The stays of a camera crane's arm come apart for transport. Your part joins two lengths of stay tube end to end.

Take the first tube's end face as zero. The second tube starts at 20 mm. Both are drawn aluminium, 30 mm outside with a 2 mm wall, sawn to length. Each has an 8 mm cross hole, 22 mm back from its end, so at −22 and +42 mm; the two holes are parallel. One side is pinned for good in the workshop; the crew pins the other on set, often in poor light.

The stay pulls with 3.5 kN. Its length must come from the pins alone, however roughly a tube end is sawn. Make 120 a year.

I turn it from 30 mm drawn 6061-T6 bar, so the middle keeps the tubes' outside diameter without a cut.

Each spigot is 25.5 mm in diameter, 0.5 mm under the tube's 26 mm bore. Drawn bores vary, and the crew must be able to slide the joint together. A 1.5 mm chamfer leads it in. The spigots reach 40 mm into the tubes, which leaves 18 mm of metal beyond each pin's centre.

The collar is 18 mm long in a 20 mm gap. It stands 1 mm off each tube, so a rough saw cut can't touch it and the pins alone set the length. For the same reason both 8 mm holes are reamed in one jig, 64 mm apart.

At a hole the section is about 310 mm², so 3.5 kN gives 11 MPa. The solid spigot is far from its limit, and boring it out would only add work.

CAD program (FreeCAD, mm):

```python
"""Stay connector."""

import FreeCAD as App
import Part
from FreeCAD import Vector

PIN_D = 8
PIN_BACK = 22
PLUG_L = 40
COLLAR_L = 20
ROD_WALL = 2
ROD_GAP, PLUG_PLAY = 1, 0.5  # room for a sawn length and a drawn bore: the pins alone set a rod's length
STAY_D = 30
X = Vector(1, 0, 0)


def half_section(*points):
    """A turned piece's outline from (diameter, z) or (diameter, z, chamfer) corners."""
    spots, outline = [Vector(p[0] / 2, 0, p[1]) for p in points], []
    for k, (point, spot) in enumerate(zip(points, spots)):
        if len(point) > 2:
            outline += [spot + (other - spot).normalize() * point[2] for other in (spots[k - 1], spots[(k + 1) % len(spots)])]
        else:
            outline.append(spot)
    return Part.Face(Part.makePolygon(outline + [outline[0]]))


def plug(d):
    """Corners of the spigot that enters a rod, below z = 0."""
    spigot = d - 2 * ROD_WALL - PLUG_PLAY
    return [(0, -PLUG_L), (spigot, -PLUG_L, 1.5), (spigot, ROD_GAP), (d, ROD_GAP, 0.3)]


d = STAY_D

section = half_section(*plug(d), *[(p[0], COLLAR_L - p[1], *p[2:]) for p in plug(d)[::-1]])
part = section.revolve(Vector(0, 0, 0), Vector(0, 0, 1), 360)
for z in (-PIN_BACK, COLLAR_L + PIN_BACK):
    part = part.cut(Part.makeCylinder(PIN_D / 2, d, Vector(-d / 2, 0, z), X))

result = part
Part.show(result)
```
